A belt turns this shaft at up to 2,100 rpm, and the shaft turns a rotary table at 30:1. Positions run along the shaft from the point nearest the table's axis, 16 mm away. The mating wheel is bronze, with 30 helical teeth of module 0.8 at 6°, 26.45 mm over the tips and 22.85 at the roots. A bearing of 5 mm bore fills −24 to −20, and one of 4 mm bore fills 21 to 26; a spring presses them together with 67 N. A 4 mm bore pulley with a set screw fills 31 to 41.6. The shaft goes in from the left, past the wheel already in place. A fitter must be able to turn it with a key from the left end. The table's peak of 0.3 N m gives 25 N of thrust. The shop can't grind threads. Output: 1,000 a year, running in grease.

Assembly sets the shape to the right of the thread. The wheel's tips come within 2.77 mm of the shaft's axis, so the shaft stays at 5.1 mm there and slides past with 0.2 to spare. On the left it can grow to 7 mm and give the 5 mm bearing a shoulder.

The one-start, right-hand thread is 8.7 mm outside with an axial pitch of 2.527 to match the wheel. Its 16 mm length covers the 12.5 mm over which the wheel's tips reach into it. With about 9 N of separating force between bearings 45.5 mm apart, the 5.1 mm core bends about 0.003 mm.

I use 16MnCr5: turned and threaded, hardened on the thread, then polished on the flanks, since they can't be ground. The journals are ground. A flat takes the pulley's set screw. A 2.5 mm hexagon socket in the left end leaves about 1 mm of wall at its corners.

The part in build123d (millimetres):

```python
"""Worm. One start, right hand; at z = 0 the thread's crest points along +x, at the wheel."""

import math
from build123d import *

LEAD_IN = 0.3  # chamfer on seats, spigots and shaft ends
WORM_BEARING = (5, 13, 4, 7.6)  # 695, at the worm's left end
SHAFT_OVER = 0.005  # k5 journals
SLIP = 0.01  # g6 journals and pilots
KEY_HOLE_X = 33.5
MODULE = 0.8
WHEEL_TEETH = 30
PRESSURE_ANGLE = 20
CENTRES, HELIX_ANGLE, WHEEL_SHIFT = 16, 6, 0.45
WORM_LEAD = round(math.pi * MODULE / math.cos(math.radians(HELIX_ANGLE)), 3)
WHEEL_PITCH_D = WHEEL_TEETH * WORM_LEAD / math.pi
WHEEL_MEAN_D = WHEEL_PITCH_D + 2 * WHEEL_SHIFT * MODULE
WORM_MEAN_D = 2 * CENTRES - WHEEL_MEAN_D  # here thread and groove are equally wide, and the lead angle is 6.4 degrees
WORM_D, WORM_ROOT_D, WORM_L = 8.7, 5.2, 16
WORM_GROOVE_W = round(WORM_LEAD / 2 - (WORM_MEAN_D - WORM_ROOT_D) * math.tan(math.radians(PRESSURE_ANGLE)), 3)  # at the root
WORM_RELIEF_D, WORM_RELIEF_L, WORM_SHAFT_D = 5.1, 4.5, 7  # right of the thread the shaft stays at the relief's size, to pass the wheel
WORM_LEFT_X, WORM_RIGHT_X = -20, 21  # shoulders for the two bearings
WORM_BEARING_X = WORM_LEFT_X - WORM_BEARING[2]
WORM_END_X = WORM_BEARING_X - LEAD_IN
OVERRIDE_AF, OVERRIDE_DEPTH, OVERRIDE_DRILL, OVERRIDE_DRILLED = 2.5, 3, 2.6, 3.8
PULLEY_HUB_L = 5
PULLEY_FLANGE_T = 0.8
PULLEY_FACE = 4.8
PULLEY_L = PULLEY_HUB_L + 2 * PULLEY_FLANGE_T + PULLEY_FACE  # to the shaft's end, 0.8 past the pulley, which has one flange
PULLEY_X = KEY_HOLE_X - PULLEY_HUB_L / 2
SHAFT_D, SHAFT_FLAT = 4, 1.5  # the pulley's seat; flat: from the axis
HANGING = (Align.CENTER, Align.CENTER, Align.MAX)


def chamfered(corners):
    """An outline of (radius, z) from corners (diameter, z) or (diameter, z, chamfer)."""
    points = [Vector(c[0] / 2, c[1]) for c in corners]
    outline = []
    for k, (corner, p) in enumerate(zip(corners, points)):
        beside = (points[k - 1], points[(k + 1) % len(points)])
        outline += [p + (q - p).normalized() * corner[2] for q in beside] if len(corner) > 2 else [p]
    return [(p.X, p.Y) for p in outline]


def half_section(corners):
    """The sketch that a turned piece is revolved from."""
    with BuildSketch(Plane.XZ) as section:
        with BuildLine():
            Polyline(chamfered(corners), close=True)
        make_face()
    return section.sketch


def bore(diameter, depth, lead_in=0):
    """A flat-bottomed bore, sunk from the current locations."""
    Cylinder(diameter / 2, depth, align=HANGING, mode=Mode.SUBTRACT)
    if lead_in:
        Cone(diameter / 2, diameter / 2 + lead_in, lead_in, align=HANGING, mode=Mode.SUBTRACT)


def worm_corners():
    """The turned blank from its left end to its right; z is the position along the shaft."""
    journal, seat_d, end = WORM_BEARING[0] + SHAFT_OVER, SHAFT_D - SLIP, PULLEY_X + PULLEY_L
    half, ramp, relief = WORM_L / 2, (WORM_D - WORM_RELIEF_D) / 2, WORM_L / 2 + WORM_RELIEF_L
    return [(0, WORM_END_X), (journal, WORM_END_X, LEAD_IN), (journal, WORM_LEFT_X), (WORM_SHAFT_D, WORM_LEFT_X),
            (WORM_SHAFT_D, -relief), (WORM_RELIEF_D, -relief), (WORM_RELIEF_D, -half), (WORM_D, ramp - half),
            (WORM_D, half - ramp), (WORM_RELIEF_D, half), (WORM_RELIEF_D, WORM_RIGHT_X), (seat_d, WORM_RIGHT_X), (seat_d, end, LEAD_IN), (0, end)]


root_r, out_r = WORM_ROOT_D / 2, WORM_D / 2 + 0.2
mouth = WORM_GROOVE_W / 2 + (out_r - root_r) * math.tan(math.radians(PRESSURE_ANGLE))
with BuildPart() as groove:
    with BuildLine():
        Helix(WORM_LEAD, WORM_LEAD, root_r)
    with BuildSketch(Plane.XZ):
        Polygon((root_r, -WORM_GROOVE_W / 2), (out_r, -mouth), (out_r, mouth), (root_r, WORM_GROOVE_W / 2), align=None)
    sweep(is_frenet=True)
turns = math.ceil(WORM_L / 2 / WORM_LEAD)
with BuildPart() as worm:
    revolve(half_section(worm_corners()), Axis.Z)
    for k in range(-turns, turns):
        with Locations(Location((0, 0, (k + 0.25) * WORM_LEAD), (0, 0, -90))):
            add(groove.part, mode=Mode.SUBTRACT)
    # flat for the pulley's set screw
    with Locations((-SHAFT_FLAT, 0, PULLEY_X + LEAD_IN)):
        Box(SHAFT_D, SHAFT_D, PULLEY_L, align=(Align.MAX, Align.CENTER, Align.MIN), mode=Mode.SUBTRACT)
    # socket for an ISO 2936 key of 2.5
    with Locations(Plane((0, 0, WORM_END_X), z_dir=(0, 0, -1))):
        bore(OVERRIDE_DRILL, OVERRIDE_DRILLED, LEAD_IN)
    with BuildSketch(Plane.XY.offset(WORM_END_X)):
        RegularPolygon(OVERRIDE_AF / 2, 6, major_radius=False)
    extrude(amount=OVERRIDE_DEPTH, mode=Mode.SUBTRACT)

result = worm.part
```
